- First reduction of a robot's base joint: takes the motor's pinion and turns the input sleeve of a hollow reducer.
- The pinion has 20 teeth of module 2, 18 mm wide, 104 mm from the joint's axis. They run from 1 mm below the datum to 17 mm above it.
- Datum: the sleeve's flange face. The sleeve has a 70 mm journal, and six M6 threads on a 94 mm circle in the flange.
- A bearing's inner ring sits on the same journal from 20 mm above the flange. Nothing may touch it.
- The housing leaves the gear a room 176 mm across, with a ceiling 18 mm above the flange. A 90 mm bore in the ceiling holds the bearing.
- Peak torque 50 N·m at up to 815 rpm, reversing, in grease.
- A 32.5:1 reducer follows, so 0.2 mm of backlash is allowed.
- Yearly need: 3,000.

The centre distance leaves 84 teeth, a ratio of 4.2. At 50 N·m the tooth force is 50 / 0.084 = 595 N, light for a 16 mm face, and the wider pinion always covers it.

I turn the blank from 16MnCr5, drill it, hob the teeth, case-harden it and grind only the bore. The flanks stay as hardened. Each tooth is 0.1 mm thin, half of the allowed backlash, and the reducer divides what is left. Grinding the teeth would buy little here.

The 70.02 mm bore centres the gear on the journal. A 77 mm hub lengthens that seat to 19.5 mm and stops half a millimetre short of the bearing. Six M6 screws on the 94 mm circle carry the torque by friction. Their heads are sunk 6 mm, so the gear's upper face stays flat and runs 2 mm under the housing's ceiling.

The part in build123d (millimetres):

```python
"""Centre gear."""

import math
from collections import namedtuple
from build123d import *

FRONT, LEFT, UP = Vector(1, 0, 0), Vector(0, 1, 0), Vector(0, 0, 1)
CUT = Mode.SUBTRACT
Holes = namedtuple("Holes", "kind points out d depth")  # kind: drill, flat, pocket, bore (H7, with lead-in), ream, tap, or either of these through
Gear = namedtuple("Gear", "module teeth width thinned")  # thinned: its share of the mesh's backlash
Bearing = namedtuple("Bearing", "bore outer width")


def spot(point, out=UP, turn=0):
    """The plane at a point that faces out, turned about the positive axis of that direction."""
    axis = Vector(*(abs(v) for v in out))
    start = LEFT if axis.X else UP if axis.Y else FRONT
    return Plane(Vector(point), start.rotate(Axis((0, 0, 0), axis), turn), out)


def polar(centre, out, radius, angle):
    return Vector(centre) + spot(centre, out, angle).x_dir * radius


def ring(centre, out, circle, count, start=0):
    return [polar(centre, out, circle / 2, start + k * 360 / count) for k in range(count)]


def tip(gear):
    return gear.module * (gear.teeth + 2) / 2


PITCH = {3: 0.5, 4: 0.7, 5: 0.8, 6: 1, 8: 1.25, 10: 1.5, 12: 1.75}
CLEAR = {3: 3.4, 4: 4.5, 5: 5.5, 6: 6.6, 8: 9, 10: 11, 12: 13.5}
CAP_HEAD = {3: (5.5, 2.5), 4: (7, 3), 5: (8.5, 4), 6: (10, 5), 8: (13, 6), 10: (16, 8), 12: (18, 10)}  # ISO 4762: head, key
LEAD_IN = 0.5
SLIP = 0.02
CENTRE_GEAR_Z = 296
CENTRE_GEAR_CIRCLE = 94
CENTRE_GEAR = Gear(2, 84, 16, 0.1)
CENTRE_BEARING, CENTRE_BEARING_Z = Bearing(70, 90, 10), 316
C = LEAD_IN


def sunk(points, out, d, thickness):
    """Holes for cap screws with their heads flush."""
    return [Holes("drill", points, out, CLEAR[d], thickness), Holes("flat", points, out, CAP_HEAD[d][0] + 1, d)]


CENTRE_HUB, CENTRE_BORE = CENTRE_BEARING_Z - CENTRE_GEAR_Z - 0.5, CENTRE_BEARING.bore + SLIP
CENTRE_BLANK = [(CENTRE_BORE, 0, C), (2 * tip(CENTRE_GEAR), 0), (2 * tip(CENTRE_GEAR), CENTRE_GEAR.width), (77, CENTRE_GEAR.width), (77, CENTRE_HUB), (CENTRE_BORE, CENTRE_HUB, C)]
CENTRE_HOLES = sunk(ring(UP * CENTRE_GEAR.width, UP, CENTRE_GEAR_CIRCLE, 6), UP, 6, CENTRE_GEAR.width)


def outline(corners, on=Plane.XY):
    """A sketch of a polygon; a third number rounds that corner."""
    runs = []
    for before, here, after in zip(corners[-1:] + corners, corners, corners[1:] + corners[:1]):
        corner = Vector(here[:2])
        a, b = ((Vector(p[:2]) - corner).normalized() for p in (before, after))
        half, r = math.radians(a.get_angle(b)) / 2, sum(here[2:])
        runs.append([corner + a * r / math.tan(half), corner + (a + b).normalized() * (r / math.sin(half) - r), corner + b * r / math.tan(half)] if r else [corner])
    with BuildSketch(on) as sketch:
        with BuildLine():
            for here, after in zip(runs, runs[1:] + runs[:1]):
                if len(here) == 3:
                    ThreePointArc(*here)
                Line(here[-1], after[0])
        make_face()
    return sketch.sketch


def chamfered(profile):
    """Corners (diameter, height) of a turned profile; a third number chamfers that corner."""
    points = []
    for before, here, after in zip(profile[-1:] + profile, profile, profile[1:] + profile[:1]):
        corner = Vector(here[0] / 2, here[1])
        ends = [corner + (Vector(p[0] / 2, p[1]) - corner).normalized() * here[2] for p in (before, after)] if len(here) > 2 else [corner]
        points += [(2 * p.X, p.Y) for p in ends]
    return points


def revolved(corners, on=Plane.XY, mode=Mode.ADD):
    """Revolves corners (radius, height, rounding) about the plane's normal."""
    revolve(outline(corners, Plane(on.origin, on.x_dir, -on.y_dir)), Axis(on.origin, on.z_dir), mode=mode)


def turned(profile, on=Plane.XY, mode=Mode.ADD):
    revolved([(d / 2, h) for d, h in chamfered(profile)], on, mode)


def tap_drill(d):
    return round(d - PITCH[d] + 0.01, 1)


def drilled(*patterns):
    """Cuts patterns of holes and bores. A blind thread has its tap drill under it."""
    cutters = []
    for kind, points, out, d, depth in patterns:
        section = [(0, 0), (d / 2, 0), (d / 2, -depth), (0, -depth)]
        if kind == "tap":
            r, deep = tap_drill(d) / 2, depth + 2 * PITCH[d]
            section[3:] = [(r, -depth), (r, -deep), (0, -deep - r * math.tan(math.radians(20)))]
        if kind == "bore":
            section[1:2] = [(d / 2 + LEAD_IN, 0), (d / 2, -LEAD_IN)]
        with BuildPart() as hole:
            revolved(section)
        cutters += [spot(p, out, 10) * hole.solid() for p in points]
    add(cutters, mode=CUT)


def toothed(gear, profile):
    """A turned blank round z with involute teeth of 20 degrees, one of them on +x."""
    pitch, over = gear.module * gear.teeth / 2, tip(gear) + 0.1
    base, root = pitch * math.cos(math.radians(20)), pitch - 1.25 * gear.module
    foot, low, high = max(base, root), min(p[1] for p in profile) - 1, max(p[1] for p in profile) + 1

    def roll(r):
        return math.tan(math.acos(base / r)) - math.acos(base / r)

    def flank(r, tooth, hand):
        half = (math.pi / 2 - gear.thinned / gear.module) / gear.teeth + roll(pitch) - roll(max(r, base))
        angle = 2 * math.pi * tooth / gear.teeth + hand * half
        return r * math.cos(angle), r * math.sin(angle), low

    edges = []
    for k in range(gear.teeth):
        for hand in (-1, 1):
            edges.append(Edge.make_spline([Vector(flank(foot + (over - foot) * (n / 5) ** 1.5, k, hand)) for n in range(6)]))
            if foot > root:
                edges.append(Edge.make_line(flank(root, k, hand), flank(foot, k, hand)))
        edges.append(Edge.make_line(flank(over, k, -1), flank(over, k, 1)))
        edges.append(Edge.make_line(flank(root, k, 1), flank(root, k + 1, -1)))
    turned(profile)
    extrude(Face(Wire(edges)), high - low, UP, mode=Mode.INTERSECT)


gear = CENTRE_GEAR
profile = CENTRE_BLANK
holes = CENTRE_HOLES

with BuildPart() as wheel:
    toothed(gear, profile)
    drilled(*holes)

result = wheel.part
```
